A welding torch's bent neck plugs into a brass socket that feeds it 350 A, and a nut must press the two contact faces together with 4 kN at 15 N·m. From the contact face, in mm: the socket's male M22 × 1 thread runs back 11, to a 28 collar 13 back. The neck's head is 20.5 in diameter and 14 long, and ahead of it the sleeved neck is 16. An insulating cover with a 31 bore slides over the nut afterwards, and its bore ends 19 ahead of the face. The cover is pushed forward while a spanner tightens the nut. Hire customers change necks often. We build 1,200 torches a year, with one nut in each.

It is a cap nut: a thread at one end and an inward shoulder at the other that pulls on the neck's head. Brass matches the socket, does not rust and cuts quickly from bar, so it is turned and bored, with two flats milled for a spanner.

The 31 bore of the cover limits the outside to 30. The length is 28, from 10 behind the contact face to 18 ahead, which engages 10 mm of thread. Beyond the thread the bore is 21 and clears the head. The shoulder is 4 thick with a 16.4 hole for the sleeved neck, and bears on the head, between the chamfers, with 4,000 / 61 mm² = 66 MPa.

The flats are 27 apart and 12 long at the front end, where the spanner reaches once the cover is slid away. They leave 3 mm of wall over the bore.

The model, in build123d:

```python
"""Neck nut. Its axis is z, which runs forward along the neck; the contact face is at z = 210."""

import math
from collections import namedtuple
from build123d import *

Cut = namedtuple("Cut", "kind way level spots size depth above cored", defaults=(0, 0, 0))
Turned = namedtuple("Turned", "outside inside", defaults=((),))  # rows of (diameter, from, to[, diameter at "to"])
CENTRE = [(0, 0)]


def sense(way):
    return 1 if way[0] == "+" else -1


def polar(radius, angle, centre=(0, 0)):
    return centre[0] + radius * math.cos(math.radians(angle)), centre[1] + radius * math.sin(math.radians(angle))


def rect(u0, v0, u1, v1, r):
    return [(u0 + r, v0 + r, r), (u1 - r, v0 + r, r), (u1 - r, v1 - r, r), (u0 + r, v1 - r, r)]


LEAD_IN = 0.5
NIP = 0.2  # the cutter of a vee stands this far above the face
REAMED = 0.1  # a side
FINE = 1  # pitch of the fine threads
RUN_OUT = 2.5  # pitches drilled beyond a thread
PITCH = {3: 0.5, 4: 0.7, 5: 0.8, 6: 1, 8: 1.25, 10: 1.5, 12: 1.75, 16: 2}
TAP_DRILL = {3: 2.5, 4: 3.3, 5: 4.2, 6: 5, 8: 6.8, 10: 8.5, 12: 10.2, 16: 14}
DRAIN_PLUG, DRAIN_THREAD = (10, 8, 5), 11  # DIN 906 M10 x 1: thread, length, key; its taper is left off
NUT_THREAD = 22
SHANK_ENDS = (184, 224)
NECK_NUT, NECK_NUT_FLATS = Turned(((30, 200, 228),), ((NUT_THREAD, 200, 213), (NUT_THREAD - FINE, 213, SHANK_ENDS[1]), (16.4, SHANK_ENDS[1], 228))), 27
NECK_NUT_CUTS = {f"flat {way}": Cut("pocket", way, sense(way) * NECK_NUT_FLATS / 2, CENTRE, rect(-14, 216, 14, 234, 4.5), above=1.5) for way in ("+X", "-X")}
WAYS = {"+X": (1, 0, 0), "-X": (-1, 0, 0), "+Y": (0, 1, 0), "-Y": (0, -1, 0), "+Z": (0, 0, 1), "-Z": (0, 0, -1)}


def across(axis, level):
    return {"X": Plane.YZ.offset(level), "Y": Plane.XZ.offset(-level), "Z": Plane.XY.offset(level)}[axis[-1]]


def point(axis, level, spot=(0, 0)):
    place = list(spot)
    place.insert("XYZ".index(axis[-1]), level)
    return tuple(place)


def put(way, level, spot=(0, 0), spin=0):
    """Stands a piece's z axis on a face."""
    return Location(Plane(point(way, level, spot), (0, 1, 0) if way[1] == "X" else (1, 0, 0), WAYS[way])) * Rot(0, 0, spin)


def arcs(circles):
    """Start, middle and end of the arc that the band makes on each circle."""
    normals = [math.degrees(math.atan2(b[1] - a[1], b[0] - a[0]) - math.acos((a[2] - b[2]) / math.dist(a[:2], b[:2]))) for a, b in zip(circles, circles[1:] + circles[:1])]
    for (u, v, r), first, last in zip(circles, normals[-1:] + normals[:-1], normals):
        turn = (last - first) % 360 if r > 0 else -((first - last) % 360)
        yield [polar(r, first + share * turn, (u, v)) for share in (0, 0.5, 1)]


def outline(circles):
    if len(circles) == 1:
        return Face(Wire.make_circle(circles[0][2], Plane((*circles[0][:2], 0))))
    bends = list(arcs(circles))
    return Face(Wire([edge for bend, after in zip(bends, bends[1:] + bends[:1]) for edge in (Edge.make_three_point_arc(*bend), Edge.make_line(bend[2], after[0]))]))


def prism(axis, start, end, circles, mode=Mode.ADD):
    return extrude(across(axis, start) * outline(circles), end - start, dir=WAYS["+" + axis[-1]], mode=mode)


def contour(rows, side, lead=LEAD_IN):
    """Points (radius, z) along turned steps, outside (1) or inside (-1), with a lead-in on each edge that stands out."""
    ends = [((row[0] / 2, row[1]), (row[-1 if len(row) > 3 else 0] / 2, row[2])) for row in rows]
    line = []
    for k, (first, last) in enumerate(ends):
        for (r, z), other, way in ((first, k - 1, 1), (last, k + 1, -1)):
            inner = 0 <= other < len(rows)
            step = side * (r - ends[other][way > 0][0]) if inner else math.inf
            grooved = 0 < other < len(rows) - 1 and rows[other - 1][0] == rows[other + 1][0] and side * (rows[other][0] - rows[k][0]) < 0 and side > 0
            c = min(lead, step, (last[1] - first[1]) / 3) if first[0] == last[0] and not grooved else 0
            line += [(r - side * c, z), (r, z + way * c)][::way] if c > 0 else [(r, z)]
    return [p for p, before in zip(line, [None] + line) if not before or math.dist(p, before) > 1e-6]


def lead_of(turned):
    """Thin tubes and small pins take a smaller lead-in."""
    walls = [(turned.outside[k][0] - (turned.inside[k][0] if turned.inside else 0)) / 2 for k in (0, -1)]
    return LEAD_IN if min(walls) > 3 else 0.3


def half_section(turned):
    outer = contour(turned.outside, 1, lead_of(turned))
    inner = contour(turned.inside, -1, lead_of(turned)) if turned.inside else [(0, outer[0][1]), (0, outer[-1][1])]
    return Plane.XZ * Face(Wire.make_polygon(outer + inner[::-1]))


def cutter(cut):
    """Half the section of what a round cut takes away, with the face at z = 0."""
    r = cut.size / 2
    if cut.kind == "thread":
        core, drilled = TAP_DRILL[cut.size] / 2, cut.depth + RUN_OUT * PITCH[cut.size]
        line = [(r, cut.above), (r, -cut.depth), (core, -cut.depth), (core, -drilled), (0, -drilled - core * math.tan(math.radians(20)))]
    elif cut.kind == "drain":
        mouth, core, drilled, cone = DRAIN_PLUG[0] / 2, (DRAIN_PLUG[0] - FINE) / 2, DRAIN_THREAD + RUN_OUT * FINE, math.tan(math.radians(20))
        step = [(core, -drilled), (r, -drilled - (core - r) * cone)] if r < core else []
        line = [(mouth, 2), (mouth, -DRAIN_THREAD), (core, -DRAIN_THREAD), *step, (r, -cut.depth), (0, -cut.depth - r * cone)]
    elif cut.kind == "dowel":
        line = [(r, 0), (r, -cut.depth), (r - REAMED, -cut.depth), (r - REAMED, -cut.depth - 1)]
    elif cut.kind == "socket":
        line = [(r, 0), (r, LEAD_IN - cut.depth), (r - REAMED, LEAD_IN - cut.depth), (r - REAMED, -cut.depth)]
    elif cut.kind == "seat":
        line = [(r + LEAD_IN, 0), (r, -LEAD_IN), (r, -cut.depth)]
    else:
        line = [(r, cut.above and cut.above + 0.5), (r, -cut.depth)]
    return Plane.XZ * Face(Wire.make_polygon([(0, line[0][1]), *line] + [(0, line[-1][1])] * (line[-1][0] > 0)))


def vee(length, depth):
    """What a 90 degree point takes away along x, with the face at z = 0."""
    half = [(0, 0, -depth), (0, depth + NIP, NIP), (0, 0, NIP)]
    with BuildPart() as groove:
        extrude(Face(Wire.make_polygon([*half[:2], (0, -depth - NIP, NIP)])), length, dir=(1, 0, 0))
        with Locations(Location(), Pos(length, 0) * Rot(0, 0, 180)):
            add(Solid.revolve(Face(Wire.make_polygon(half)), 180, Axis.Z))
    return groove.part


def machine(cuts):
    """Cuts faces, pockets, keyways, vees, bores, holes and threads into the piece that is being built."""
    for cut in cuts.values():
        if cut.kind in ("face", "pocket", "keyway"):
            top, floor = cut.level + sense(cut.way) * (cut.above and cut.above + 0.5), cut.level - sense(cut.way) * cut.depth
            for du, dv in cut.spots:
                prism(cut.way, floor, top, [(u + du, v + dv, r) for u, v, r in cut.size], Mode.SUBTRACT)
        elif cut.kind == "vee":
            tool = vee(cut.size, cut.depth)
            with Locations(*[Plane(point(cut.way, cut.level, start), point(cut.way, 0, polar(1, angle)), WAYS[cut.way]) for *start, angle in cut.spots]):
                add(tool, mode=Mode.SUBTRACT)
        else:
            tool = Solid.revolve(cutter(cut), 360, Axis.Z)
            with Locations(*[put(cut.way, cut.level, spot) for spot in cut.spots]):
                add(tool, mode=Mode.SUBTRACT)


turned = NECK_NUT
cuts = NECK_NUT_CUTS

with BuildPart() as piece:
    revolve(half_section(turned), Axis.Z)
    machine(cuts or {})

result = piece.part
```
